Behind the screen opening of a kiosk's sheet steel front, 374 x 228 mm, something must hold the touch glass in front and the display behind; 300 a year. From the screen's centre, seen from behind: the glass is 372 x 226 x 2 with a 32 mm wide flex tail leaving at x = -183, the panel is 360 x 224 with a picture of 344 x 194, two rails that carry the panel and boards, up to 3 kg in all, are fixed with M4 at (±140, ±126), and a lamp lens of 41 x 20 sits 149 up in an opening of 42 x 21. Visitors press the glass with up to 50 N, and the front is flat for 405 in width, 190 below the centre and 180 above.

One flat frame can serve both sides: glass taped to its front, panel on a gasket against its back. It is laser cut from 1.2 mm DC01 and spot welded behind the front, 394 x 272 with a tab 68 wide rising to 171 for the lamp.

The window is 350 x 200. It clears the picture by 3 mm all round and leaves the glass a land of 11 mm at the sides and 13 above and below. A slot of 35 x 14 behind the lens leaves it a 3 mm lap. A slit of 4 x 34 lets the flex tail through.

Four 4 mm holes take pressed M4 studs for the rails, so no fastener shows outside. Three 3 mm holes, two low and one at the side, hold pins that bear on the edge of the front's opening while the frame is welded. They place it in both directions.

The model, in FreeCAD:

```python
"""Display ledge. Behind the screen's opening: the glass is taped to its front, the panel lies on its back."""

import FreeCAD as App
import Part
from FreeCAD import Vector

SKIN = 1.2  # the frame's sheet
SETTING_PIN = 3  # while the ledge is spot welded, pins in its setting holes bear on the edge of the front's opening
GLASS_W = 372
GLASS_H = 226
GLASS_OPENING = (GLASS_W + 2, GLASS_H + 2)
OVAL_W, OVAL_H = 41, 20  # the lamp's lens
LAMP_Y = 149  # above the screen's middle
INLAY_LAP = 3
PANEL_WINDOW = (350, 200)
DISPLAY_LEDGE_W, LAMP_TAB_W, LAMP_TAB_TOP = 394, 68, 171
RAIL_L = 344
RAIL_EDGE = 136
RAIL_FOOT_Y = 126
DISPLAY_STUDS = [(x, y) for y in (RAIL_FOOT_Y, -RAIL_FOOT_Y) for x in (-140, 140)]
TAIL_X, TAIL_WAY = -183, (4, 34)  # the touch glass's flex tail passes tape and ledge beside the panel


def upright_edges(shape):
    return [e for e in shape.Edges if e.BoundBox.ZLength > SKIN / 2]


def rounded_plate(width, height, radius, x=0, y=0):
    """A plate centred on (x, y), its four corners rounded."""
    plate = Part.makeBox(width, height, SKIN, Vector(x - width / 2, y - height / 2, 0))
    return plate.makeFillet(radius, upright_edges(plate))


def slot(width, height, x, y):
    """A plate with round ends, centred on (x, y)."""
    r = height / 2
    left, right = x - width / 2 + r, x + width / 2 - r
    outline = Part.Wire([
        Part.LineSegment(Vector(left, y - r, 0), Vector(right, y - r, 0)).toShape(),
        Part.Arc(Vector(right, y - r, 0), Vector(right + r, y, 0), Vector(right, y + r, 0)).toShape(),
        Part.LineSegment(Vector(right, y + r, 0), Vector(left, y + r, 0)).toShape(),
        Part.Arc(Vector(left, y + r, 0), Vector(left - r, y, 0), Vector(left, y - r, 0)).toShape(),
    ])
    return Part.Face(outline).extrude(Vector(0, 0, SKIN))


side, edge = [(size - SETTING_PIN) / 2 for size in GLASS_OPENING]

ledge = rounded_plate(DISPLAY_LEDGE_W, 2 * RAIL_EDGE, 6)
lamp_tab = Part.makeBox(LAMP_TAB_W, LAMP_TAB_TOP - RAIL_FOOT_Y, SKIN, Vector(-LAMP_TAB_W / 2, RAIL_FOOT_Y, 0))
lamp_tab = lamp_tab.makeFillet(6, [e for e in upright_edges(lamp_tab) if e.CenterOfMass.y > RAIL_EDGE])
ledge = ledge.fuse(lamp_tab).removeSplitter()

openings = [
    rounded_plate(*PANEL_WINDOW, 1),
    slot(OVAL_W - 2 * INLAY_LAP, OVAL_H - 2 * INLAY_LAP, 0, LAMP_Y),
    rounded_plate(*TAIL_WAY, 1, TAIL_X, 0),
]
for x, y in DISPLAY_STUDS:
    openings.append(Part.makeCylinder(4 / 2, SKIN, Vector(x, y, 0)))
for x, y in ((-RAIL_L / 2, -edge), (RAIL_L / 2, -edge), (side, 0)):
    openings.append(Part.makeCylinder(SETTING_PIN / 2, SKIN, Vector(x, y, 0)))

result = ledge.cut(openings).removeSplitter()
Part.show(result)
```
